The side panels of our robot should come off without any screws showing outside. Each is held by six buttons that drop into keyholes in the frame; please design the button.

From the panel's inner face, an M4 stud sticks out 6.5 mm. The frame's tube lies against that face. It has a 3 mm wall and is 19 mm hollow behind it. The keyhole has a 15 mm round mouth and a 9 mm slot, and the panel drops 14 mm to engage. A panel stands on feet of its own, but somebody may pull at one corner with 200 N. Panels are wiped with disinfectant, and some of it will run inside. We need 1,800 buttons a year.

At 1,800 a year this is a bar-turned part: turned, tapped through, parted off and slotted. 303 stainless cuts freely and doesn't need plating against the disinfectant.

The head is 13 mm, so it enters the 15 mm mouth and can't pull through the 9 mm slot. The neck is 7.5 mm, which gives 0.75 mm each way for errors between panel and frame. It is 3.5 mm long, half a millimetre more than the wall, so that the panel slides down without jamming. A 0.8 mm chamfer under the head guides it behind the wall.

A 200 N pull puts about 6 MPa in the neck. Overall length is 8 mm. The screwdriver slot is 1.2 deep, so its floor lies just beyond the stud's end and the blade never meets the stud.

The part in build123d (millimetres):

```python
"""Panel button."""

from build123d import *

TUBE_WALL = 3
BUTTON_NECK = 7.5
BUTTON_NECK_L = TUBE_WALL + 0.5
BUTTON_D = 13
BUTTON_H = 8
BUTTON_SLOT = (1.5, 1.2)
DOWN = (Align.CENTER, Align.CENTER, Align.MAX)


def turned(profile):
    """The half section of a round piece about z, from (diameter, z) points."""
    with BuildSketch(Plane.XZ) as half:
        Polygon(*[(d / 2, z) for d, z in profile], align=None)
    return half.sketch


BUTTON_PROFILE = [(BUTTON_NECK, 0), (BUTTON_NECK, BUTTON_NECK_L), (BUTTON_D - 1.6, BUTTON_NECK_L), (BUTTON_D, BUTTON_NECK_L + 0.8), (BUTTON_D, BUTTON_H)]

with BuildPart() as button:
    revolve(turned([(4, 0), *BUTTON_PROFILE, (4, BUTTON_H)]), Axis.Z)
    with Locations((0, 0, BUTTON_H)):
        Box(2 * BUTTON_D, *BUTTON_SLOT, align=DOWN, mode=Mode.SUBTRACT)

result = button.part
```
